A wide-angle camera with a 120 degree view looks out of a robot's forehead, and children shouldn't notice it or touch its lens. The cover sits in a recess whose floor leans back 41 degrees from upright and lies 1.1 mm deep, measured square to it; the recess's walls run level, straight back. Seen from the front, its outline has corners 18 mm to each side at the bottom, 15.5 mm to each side 27 mm higher, and one in the middle 37 mm up, rounded by 10, 7 and 6 mm. The floor is black and open for the lens, up to 2.4 mm from the outline. Indoor use; 20 a year.

Smoked acrylic lets the camera see out, and looks black against the dark recess. A flat pane is enough, so it is cut by laser from 1 mm sheet and bonded to the floor. It then lies about 0.1 mm below the rim.

The pane's edges are square to its face, but the recess's walls run level. Through its thickness the upper edge therefore climbs 1 x sin 41° = 0.66 mm. So the outline, seen from the front, is drawn 0.9 mm inside the recess, which leaves about 0.2 mm at the top.

The other edges stand freer. The gap is 0.9 mm at the sides and, as the lower edge climbs away from its wall, (0.9 + 0.66)/cos 41° = 2.1 mm at the bottom, measured along the pane's face. Left open, it would let in a child's fingernail, which could lift the pane. So once the pane is bonded, this groove is filled with black neutral-cure silicone, 1 mm deep and flush with the pane's face. The sheet's protective film keeps that face clean meanwhile, and is peeled off before the silicone sets. The silicone takes its shape from the groove, so the model below has only the pane.

On the sheet the height grows by 1/cos 41°, and the pane measures about 32 x 45 mm. It still overlaps the floor by 1.5 mm round the lens's opening, which is the bonding surface.

The model, in CadQuery:

```python
"""Camera pane. Smoked acrylic: the camera sees through it, and from outside it is black.

It is drawn flat: the recess's floor is z = 0, y runs up the slope and z outward.
WINDOW has the recess's corners as seen from the front, as (x, height), with its bottom at height 111."""

import math
import cadquery as cq

BOSS_Y = -110
WINDOW = [(18, 111), (15.5, 138), (0, 148)]
WINDOW_ROUNDS = [10, 7, 6]
WINDOW_LEAN = 41


def window_prism(more):
    """The gabled outline of the camera window, drawn through the forehead."""
    corners = WINDOW + [(-x, z) for x, z in WINDOW[-2::-1]]
    outline = cq.Wire.makePolygon([cq.Vector(x, -60, z) for x, z in corners], close=True)
    for (x, z), radius in zip(WINDOW, WINDOW_ROUNDS):
        outline = outline.fillet2D(
            radius, [v for v in outline.Vertices() if math.hypot(abs(v.X) - x, v.Z - z) < 0.01]
        )
    return (
        cq.Workplane("XZ", origin=(0, -60, 0))
        .add(outline)
        .toPending()
        .offset2D(more)
        .extrude(90)
    )


PANE_PLACE, PANE_T = cq.Location((0, BOSS_Y + 1.5, WINDOW[0][1] - 1.5), (90 - WINDOW_LEAN, 0, 0)), 1

# Once it is bonded, the groove round it is filled with black silicone, which isn't drawn
prism = window_prism(-0.9).val().moved(PANE_PLACE.inverse)
section = cq.Face.makePlane(200, 200).intersect(prism).Faces()[0]
pane = cq.Solid.extrudeLinear(section, cq.Vector(0, 0, PANE_T))

result = cq.Workplane(obj=pane)
```
